This part closes an air-operated valve's seat and keeps liquid from the dry drive above. All interfaces share one axis; heights are from the seat face.

- Seat: flat land, 15 to 17 mm diameter.
- Drive rod: 10.6 mm end face, at 6 mm shut, 10 mm open. Its M6 hole is tapped from 3.9 to 16.5 mm deep, behind a 6.2 mm bore. Shut, it pushes with 320 N less 30 N drag; open, 55 N is left to flex this part.
- Body: ledge at 4 mm round a 33.8 mm bore, then a groove 1.7 mm wide, 40 mm outside, floor at 1.3 mm.
- Clamp face: at 5.9 mm, 34.8 to 39.7 mm diameter. Inside it a dome rises to 12 mm.

Acids, bases and pure water, 5 to 120 °C, 0 to 0.5 MPa from either port, proof 1.0 MPa. No metal or shed particles. 20 cycles a minute; 10,000 a year.

One piece must close the seat, flex 4 mm and seal its own edge. PTFE bears the chemicals. It can't be injection-moulded, so the part is turned from sintered rod.

A flat web would stretch from 8.2 to 9.1 mm at full lift, or 11%. An arch of 4.1 mm radius and 0.4 mm thickness holds about 13 mm, so it mostly bends. Away from the dome it carries about 0.5 × 4.1 / 0.4 = 5 MPa, above PTFE's yield at 120 °C; that case and proof pressure need tests.

Liquid lifts the part over the arch's 24.6 mm crest circle: 475 mm² × 0.5 MPa = 238 N. That leaves 320 − 30 − 238 = 52 N on the seat. The flat plug, 17.5 mm across, covers the whole land.

The M6 stud is turned in one with the plug, so no hole pierces it. The rim's 1.8 mm tongue is pressed into the 1.7 mm groove and seals on both flanks.

The part in OpenSCAD (millimetres):

```openscad
// Diaphragm.

$fn = 180;

PLUG_D = 17.5;
PLUG_H = 6;
WEB = 0.4;
WEB_R = 4.1;
CREST_R = 12.3;
WEB_ROOT = 5;
WEB_BLEND = 0.6;
STUD_D = 6;
STUD_L = 14.5;
SHANK_L = 3.7;
RELIEF_D = 4.6;
RELIEF_W = 1.6;
RIM_D = 40;
RIM_H = 2;
GROOVE_W = 1.7;
TONGUE_H = 2.5;
TONGUE_GRIP = 0.1;
TONGUE_LEAD = 0.5;

// Points along an arc, without its start point.
function arc(centre, r, from, to) =
    let (steps = ceil($fn * abs(to - from) / 360))
    [for (i = [1:steps])
        let (a = from + (to - from) * i / steps)
        centre + r * [cos(a), sin(a)]];

// Half the section, as (radius, height): plug with its stud, arched web, rim with its tongue.
module diaphragm_section() {
    plug = PLUG_D / 2;
    rim = (RIM_D + TONGUE_GRIP) / 2;
    stud = STUD_D / 2;
    relief = RELIEF_D / 2;
    lead = TONGUE_LEAD * tan(30);
    tongue = rim - GROOVE_W - TONGUE_GRIP;
    ledge = PLUG_H - RIM_H;
    shank = PLUG_H + SHANK_L;
    tip = PLUG_H + STUD_L;
    toe = ledge - TONGUE_H;

    // The web's top runs into the plug and the rim through blends centred at blend_x either side of the crest.
    crest = [CREST_R, WEB_ROOT];
    blend_z = PLUG_H + WEB_BLEND;
    foot = asin((blend_z - WEB_ROOT) / (WEB_R + WEB + WEB_BLEND));
    blend_x = (WEB_R + WEB + WEB_BLEND) * cos(foot);

    polygon(concat(
        [
            [plug, toe], [plug, 0], [0, 0], [0, tip],
            [relief, tip], [stud, tip - stud + relief],
            [stud, shank + RELIEF_W], [relief, shank + RELIEF_W],
            [relief, shank], [stud, shank], [stud, PLUG_H],
            [CREST_R - blend_x, PLUG_H]
        ],
        arc([CREST_R - blend_x, blend_z], WEB_BLEND, -90, -foot),
        arc(crest, WEB_R + WEB, 180 - foot, foot),
        arc([CREST_R + blend_x, blend_z], WEB_BLEND, 180 + foot, 270),
        [
            [rim, PLUG_H], [rim, toe + TONGUE_LEAD], [rim - lead, toe],
            [tongue + lead, toe], [tongue, toe + TONGUE_LEAD], [tongue, ledge],
            [CREST_R + WEB_R, ledge], [CREST_R + WEB_R, WEB_ROOT]
        ],
        arc(crest, WEB_R, 0, 180)
    ));
}

rotate_extrude() diaphragm_section();
```
